In a ball launcher, a 6 mm steel rod rises through a plastic deck and turns a springy finger in the hopper above. This part steadies the rod where it leaves the deck.

Requirements, with heights from the deck's upper face:
- The deck is 3 mm thick there, with a 14 mm hole on the rod's axis. Once the deck is fitted, it can be reached from above only.
- The rod's lower bush is 115 mm below the datum.
- A blocked finger pushes the rod sideways with up to 10 N, 98 mm above the datum.
- The rod turns at up to 60 rpm, dry, for four hours a day.
- Free room above the deck: 20 mm radius round the rod, 60 mm high.
- Yearly need: 2,000.

Ten newtons at the finger become 10 x (98 + 115) / (26 + 115) = 15 N at the top of a 26 mm high post. That is little for acetal, which runs dry on steel, so the post is its own bearing. It is a plain round piece, turned from bar without a mould.

The bore is 6.2 mm, which leaves 0.1 mm round the rod. The body is 26 mm across, so it stands on a broad shoulder round the 14 mm hole and can't rock easily. Its top edge is bevelled by 2 mm.

Since only the upper side can be reached, the post snaps in. Its 14 mm spigot has a bead 0.35 mm high that starts 3.2 mm below the shoulder, just past the 3 mm deck. Below the bead the spigot tapers to 13 mm, to lead it in.

CAD program (CadQuery, mm):

```python
"""Stirrer post."""

import cadquery as cq

STOUT_WALL = 3
BARB = 0.35  # height of a turned snap bead
STIR_D = 6
STIR_POST_D, STIR_POST_H, STIR_SPIGOT = 26, 26, 14


def turned(profile):
    """A solid of revolution about z through (diameter, z)."""
    return (
        cq.Workplane("XZ")
        .polyline([(d / 2, z) for d, z in profile])
        .close()
        .revolve(360, (0, 0), (0, 1))
    )


STIR_POST = [(STIR_SPIGOT - 1, -8), (STIR_SPIGOT + 2 * BARB, -STOUT_WALL - 0.8), (STIR_SPIGOT + 2 * BARB, -STOUT_WALL - 0.2), (STIR_SPIGOT, -STOUT_WALL - 0.2), (STIR_SPIGOT, 0),
             (STIR_POST_D, 0), (STIR_POST_D, STIR_POST_H - 2), (STIR_POST_D - 4, STIR_POST_H)]

post = (
    turned([(0, -8), *STIR_POST, (0, STIR_POST_H)])
    .faces(">Z")
    .workplane()
    .hole(STIR_D + 0.2)
)

result = post
```
